This part carries the controls at the top of a hand-held pipette. From the thumb button's axis at the top cap's mounting face (x back, z up), it guides the button's 8 mm stem and 2.5 mm pin, stops the stem at z −0.3, and holds a switch board, top at z −7.3, on screws at (4, ±7); a finger hook turns round it on an 11.7 mm bore, with a 13.7 mm seat for a 1.5 mm friction O-ring, and must stop 30° each way by a lug, 2.4 mm wide, that hangs to z −1.65 at x 12 and spans 25° about the axis. The cap's screws are at (−11.5, ±4.5), the rear cover's at x 20, z −6.5, and the body's at y ±12, z −23 against a face at x −6; the cap pulls up with 38 N at x 17, the hook presses down with 18 N at x −9, and the thumb with 20 N; 10,000 a year. The stem is hollow, 6.1 mm wide at its mouth and with its roof at z 11.2 at rest, 2 mm above its stop; it holds a 5.7 mm return spring that stands on the socket's floor, and has a slot 1.65 mm wide for a key on its +y side. Behind x 3.7 the plate's rim shows, and must follow the body's outline.

Everything here turns or slides about one axis, so a single PC-ABS moulding keeps it true.

- The plate is 1.8 mm thick. An 11.4 mm socket rises from it: the hook turns on its outside, and the stem slides in its 8.3 mm bore.
- The pin runs in a guide 10.8 mm long, moulded small and reamed to 2.6 mm, so that the button does not rock much.
- A rib in the socket keys the stem.
- An arc slot, 2.7 mm wide, stops the hook's lug at 30° each way. A floor under it keeps drips off the switch board.
- Two legs reach down to the body's screws. Ribs 1.6 mm thick run under the plate and on down the legs, to carry the cap's pull.
- Two posts hold the board, and a lug takes the cover's screw.

Slides from front and rear form the legs and the cross holes.

The model, in CadQuery:

```python
"""Deck. Heights count from the pipette's foot, so the brief's z 0 is at 140 here."""

from math import cos, radians, sin, tan
import cadquery as cq

DRAFT = 0.6
PILOT = 1.7
CLEAR = 2.4
BOSS = 4.4
BITE = 5.6
NOSE_X, NOSE_Z, NOSE_R, SLOPE = -47, 110.7, 10.5, 21
CHIN, BROW = ((NOSE_X - r * sin(radians(SLOPE)), NOSE_Z + r * cos(radians(SLOPE))) for r in (-NOSE_R, NOSE_R))  # x z
ROWS = [  # from the floor, up the grip and round into the nose: front x z, widest x z, half width, rear x z, fullness front and rear
    (-35, 0, 6.5, 0, 25, 32, 0, 0.4, 0.85),
    (-38, 8, 6, 8, 27, 40, 8, 0.4, 0.85),
    (-40.5, 15, 4.5, 15, 28, 51, 15, 0.39, 0.82),
    (-41, 22, 2, 22, 28.5, 48.5, 22, 0.39, 0.74),
    (-40.5, 29, 0, 29, 28.5, 44, 29, 0.39, 0.66),
    (-39.5, 35, 0, 35, 28, 33.5, 35, 0.41, 0.59),
    (-38.5, 42, 1, 42, 24.5, 24, 42, 0.47, 0.55),
    (-35.5, 50, 3, 50, 21, 22.5, 50, 0.53, 0.55),
    (-31.5, 60, 5, 60, 19.5, 23.5, 60, 0.55, 0.55),
    (-24.5, 70, 6.5, 71, 18.5, 25, 71, 0.55, 0.55),
    (-22, 80, 8, 83, 18, 26, 83, 0.55, 0.55),
    (-22.5, 88.5, 9, 96, 18, 27, 96, 0.55, 0.55),
    (-24, 95.5, 8.5, 108, 18, 27.5, 109, 0.58, 0.55),
    (-25.5, 99.5, 7.5, 118, 17.7, 28, 122, 0.62, 0.55),
    (-27, 100.5, 6.5, 124, 17.5, 28.5, 134, 0.65, 0.6),
    (-28.2, 100.6, 5, 127.5, 17.3, 29, 141.5, 0.66, 0.62),
    (-29.4, 100.7, 2.5, 129, 17.1, 18.5, 144, 0.65, 0.63),
    (-30.6, 100.7, -1, 128.5, 16.8, 9, 149, 0.64, 0.62),
    (-31.8, 100.7, -5, 127, 16.5, -0.5, 146, 0.63, 0.62),
    (-33.2, 100.7, -11, 124.5, 16, -12.5, 150, 0.61, 0.59),
    (-35.5, 100.7, -20, 121, 15, -24, 137, 0.59, 0.58),
    (-39, 100.8, -33, 116, 13, -38, 130.5, 0.57, 0.56),
    (*CHIN, NOSE_X, NOSE_Z, NOSE_R, *BROW, 0.55, 0.55)]
DECK_Z = 138.2
DECK_TOP = 140
HOOK_SWING = 30
HOOK_LUG, RING_SEAT = (12, 7), (13.7, 1.5)  # stop lug: radius, half angle between the centres of its round ends; seat that squeezes the friction ring 20% on the socket
STEM_D, SOCKET_D, SOCKET_Z, TRIGGER_TRAVEL = 8, 11.4, (DECK_Z, 139.7, 144), 2  # socket: underside, floor, top
PIN_BORE = 2.6
PIN_L = 17
PIN_HEAD = (4.5, 1)
PIN_GRIP = 4
STEM_ROOF, STEM_BORE = SOCKET_Z[0] + PIN_L - PIN_GRIP, 6.1
PIN_GUIDE, STEM_KEY = (4.6, STEM_ROOF - TRIGGER_TRAVEL - 0.2), (1.4, 143)  # width and top of the pin's guide, and of the rib that keys the stem
SWITCH, SWITCH_TRAVEL, PRESSED = (4.2, 3.6, 1.9), 1.5, 0.9  # the switches close at 0.3, which leaves 0.6 to spare each way
SWITCH_H = SWITCH[2] + SWITCH_TRAVEL
TRIGGER_Z = SOCKET_Z[0] - PIN_HEAD[1] - TRIGGER_TRAVEL + PRESSED - SWITCH_H
RIB_Y, RIB_T = 7.6, 1.6  # the deck's ribs
CAP_SCREWS, TRIGGER_SCREWS = [(-11.5, 4.5), (-11.5, -4.5)], [(4, 7), (4, -7)]
NOSE_SCREWS, NOSE_FACE = [(12, 117), (-12, 117)], (-8, -6, -4)
COVER_SCREWS = [(20, 133.5), (34, 24.5)]  # x z


def row(u):
    """The rows blended smoothly; u counts rows."""
    rows = [[2 * a - b for a, b in zip(ROWS[0], ROWS[1])], *ROWS, [2 * a - b for a, b in zip(ROWS[-1], ROWS[-2])]]
    i = max(0, min(int(u), len(ROWS) - 2))
    t = u - i
    shares = ((1 - t) ** 3, 3 * t**3 - 6 * t * t + 4, -3 * t**3 + 3 * t * t + 3 * t + 1, t**3)
    return [sum(s * v for s, v in zip(shares, column)) / 6 for column in zip(*rows[i:i + 4])]


def spot(u, v):
    """A point of the body's right side; v runs from -1 at the front through 0 at the widest line to 1 at the rear."""
    fx, fz, mx, mz, half, rx, rz, front, rear = row(u)
    x, z, full = (fx, fz, front) if v < 0 else (rx, rz, rear)
    t = 1 - abs(v)
    b = ((1 - t) ** 3, 3 * t * (1 - t) ** 2, 3 * t * t * (1 - t), t**3)
    out = b[0] + b[1] + b[2] * full
    return cq.Vector(mx + (x - mx) * out, half * (b[1] * (0.55 + full) / 2 + b[2] + b[3]), mz + (z - mz) * out)


def skin():
    """The whole body."""
    points = [[spot(i / 4, j / 16) for j in range(-16, 17)] for i in range(4 * len(ROWS) - 3)]
    side = cq.Face.makeSplineApprox(points, tol=0.03, minDeg=3)
    ends = [
        cq.Face.makeFromWires(cq.Wire.assembleEdges([edge, edge.mirror("XZ")]))
        for edge in side.Edges() if edge.Center().y > 1
    ]
    return cq.Workplane(obj=cq.Solid.makeSolid(cq.Shell.makeShell([side, side.mirror("XZ"), *ends])))


def pin(at, way, d, length, draft=DRAFT):
    """A round boss or hole, d across at its start; it narrows by the draft, or widens if that is negative."""
    return cq.Solid.makeCone(d / 2, d / 2 - length * tan(radians(draft)), length, cq.Vector(*at), cq.Vector(*way))


def half_space(at, way):
    """A block that fills the space beyond a plane."""
    return cq.Workplane(cq.Plane(origin=at, normal=way)).rect(300, 300).extrude(300)


def arc_slot(width):
    """The outline of a round-ended slot along the hook's track, on the deck's underside."""
    r, a, w = HOOK_LUG[0], radians(sweep), width / 2
    c, s = cos(a), sin(a)
    tip_x, tip_y = r * c - w * s, r * s + w * c
    return (
        cq.Workplane("XY", origin=(0, 0, DECK_Z))
        .moveTo((r - w) * c, -(r - w) * s)
        .threePointArc((r - w, 0), ((r - w) * c, (r - w) * s))
        .threePointArc((tip_x, tip_y), ((r + w) * c, (r + w) * s))
        .threePointArc((r + w, 0), ((r + w) * c, -(r + w) * s))
        .threePointArc((tip_x, -tip_y), ((r - w) * c, -(r - w) * s))
        .close()
    )


UP, DOWN = (0, 0, 1), (0, 0, -1)
UNDERSIDE = cq.Plane(origin=(0, 0, DECK_Z), xDir=(1, 0, 0), normal=DOWN)

x, z = COVER_SCREWS[0]
y, h = NOSE_SCREWS[0]
sweep = HOOK_SWING + HOOK_LUG[1] - 0.7

leg = [(6, h - 3), (y + 2.3, h - 3), (y + 2.3, h + 1.5), (9.7, DECK_Z - 1.3), (9.8, DECK_Z), (5.8, DECK_Z)]
legs = (
    cq.Workplane("YZ", origin=(NOSE_FACE[1], 0, 0))
    .polyline(leg).close()
    .polyline([(-a, b) for a, b in leg]).close()
    .extrude(3)
    .intersect(half_space((NOSE_FACE[2] - 0.03, 0, h), (-1, 0, tan(radians(DRAFT)))))
)

# carry the cap's pull to the legs
ribs = (
    cq.Workplane(UNDERSIDE)
    .pushPoints([(-3.7, RIB_Y), (-3.7, -RIB_Y)])
    .rect(14.6, RIB_T)
    .extrude(4.5, taper=1)
    .intersect(half_space((-10.2, 0, DECK_Z), (1, 0, 0.8)))
)

# the ribs run on down the backs of the legs
gussets = (
    cq.Workplane(UNDERSIDE)
    .pushPoints([(-1, RIB_Y), (-1, -RIB_Y)])
    .rect(9, RIB_T)
    .extrude(23, taper=1)
    .intersect(half_space((2, 0, DECK_Z), (-1, 0, 0.25)))
)

plate = (
    cq.Workplane("XY", origin=(0, 0, DECK_Z))
    .polyline([(4, -10.5), (4, 10.5), (-7, 10.1), (-14, 6.5), (-14, -6.5), (-7, -10.1)]).close()
    .extrude(DECK_TOP - DECK_Z)
)
rear = cq.Workplane("XY", origin=(3.7, 0, DECK_Z)).box(150, 300, DECK_TOP - DECK_Z, centered=(False, True, False))
deck = skin().intersect(rear).union(plate)

# room for the friction ring
deck = deck.cut(cq.Workplane("XY", origin=(0, 0, DECK_TOP)).circle((RING_SEAT[0] + 0.3) / 2).extrude(-0.4))
deck = deck.union(pin((0, 0, SOCKET_Z[0]), UP, SOCKET_D, SOCKET_Z[2] - SOCKET_Z[0], 1))
deck = deck.union(legs).union(ribs).union(gussets)

# lug for the cover's screw
deck = deck.union(
    cq.Workplane(UNDERSIDE)
    .center(x - (BITE + 1) / 2, 0)
    .rect(BITE + 1, BOSS)
    .extrude(DECK_Z - z + 2.3, taper=DRAFT)
)

for a, b in TRIGGER_SCREWS:
    deck = deck.union(pin((a, b, DECK_Z), DOWN, BOSS + 0.1, DECK_Z - TRIGGER_Z, 1))
deck = (
    deck
    .cut(cq.Workplane("XY", origin=(0, 0, TRIGGER_Z)).pushPoints(TRIGGER_SCREWS).circle(PILOT / 2).extrude(BITE + 0.4))
    .cut(cq.Workplane("XY", origin=(0, 0, DECK_Z)).pushPoints(CAP_SCREWS).circle(CLEAR / 2).extrude(2))
    .cut(cq.Workplane("YZ", origin=(NOSE_FACE[1] - 1, 0, 0)).pushPoints(NOSE_SCREWS).circle(CLEAR / 2).extrude(4))
    .cut(cq.Workplane("YZ", origin=(x, 0, z)).circle(PILOT / 2).extrude(-(BITE - 0.2)))
)

deck = (
    deck
    .cut(pin((0, 0, SOCKET_Z[1]), UP, STEM_D + 0.3, 6, -DRAFT))
    .union(pin((0, 0, SOCKET_Z[1]), UP, PIN_GUIDE[0], PIN_GUIDE[1] - SOCKET_Z[1]))
    .cut(cq.Workplane("XY", origin=(0, 0, SOCKET_Z[0])).circle(PIN_BORE / 2).extrude(PIN_L))
)
deck = deck.union(
    cq.Workplane("XY", origin=(0, STEM_BORE / 2 + 1.5 / 2, SOCKET_Z[1]))
    .rect(STEM_KEY[0], 1.5)
    .extrude(STEM_KEY[1] - SOCKET_Z[1], taper=DRAFT)
)

deck = deck.union(arc_slot(5.3).extrude(-1.3))  # a floor keeps drips off the trigger board
deck = deck.cut(arc_slot(2.7).extrude(2))  # its ends stop the hook

result = deck
```
